A steel bar 9.5 mm in diameter crosses all three poles of a 1000 V disconnector and swings their blades together. At the middle pole something has to insulate the bar from the live blades and pass on its push. That is your part.

From the middle of the pole, a 3 mm copper blade stands 2 to 5 mm out on each side, with a 14.2 mm hole. Between the blades are two steel carriers with 14.6 mm holes. The part is slid in sideways through all of these. At 27 mm on each side the next sleeve on the bar begins.

Creepage from blade to bar must be at least 14 mm. Normal switching needs about 180 N here. If this pole jams in mid-travel, a hard pull on the handle makes it 1,740 N. Volume is 5,000 a year, in cabinet air up to 40 °C.

A plain tube does this, as long as it reaches far enough past the blades. It is 53.6 mm long, which leaves 0.2 mm at each end and gives 21.8 mm from a blade's outer face to the tube's end, against the 14 mm asked.

Glass-filled PBT takes up little moisture, so the 14 mm outside keeps its fit in the 14.2 mm holes. The bore is 9.75 mm and the wall 2.1 mm at the middle. With the pole jammed, the blades press on it with 1,740 / (2 x 3 x 14) = 21 MPa, which the material carries.

It is injection moulded and parted at its middle, with 0.6° of draft both ways, inside and out. The parting line then lies between the blades, where neither of them bears on it. The gate is there too. A flat 0.4 mm deep along the back keeps the gate's scar below the round, so that it passes through the blades' holes.

CAD program (build123d, mm):

```python
"""Middle tube."""

from build123d import *

PITCH = 80
BOTH = (1, -1)
DRAFT = 0.6
BAR_D = 14
SLEEVE = 11.5
CORE_HOLE = 9.75
TUBE_PLAY = 0.2
GATE_FLAT = 0.4  # along the back of the tubes, so that the gate's scar passes the blades
LINK_T = 2.5
SLEEVE_X = LINK_T / 2 + 0.25
TUBE_REACH = PITCH / 2 - SLEEVE_X - SLEEVE - TUBE_PLAY  # from the middle of a pole to the next sleeve


def bar_tube(up, down):
    """A moulded tube round the bar, drafted from its middle toward both ends."""
    with BuildPart() as piece:
        for length in filter(None, (up, -down)):
            with BuildSketch():
                Circle(BAR_D / 2)
                Circle(CORE_HOLE / 2, mode=Mode.SUBTRACT)
            extrude(amount=length, taper=DRAFT)
    return piece.part


round_tube = bar_tube(TUBE_REACH, TUBE_REACH)

with BuildPart() as piece:
    add(round_tube)
    for s in BOTH:
        split(bisect_by=Plane.YZ.offset(GATE_FLAT - BAR_D / 2).rotated((0, s * DRAFT, 0)))

result = piece.part
```
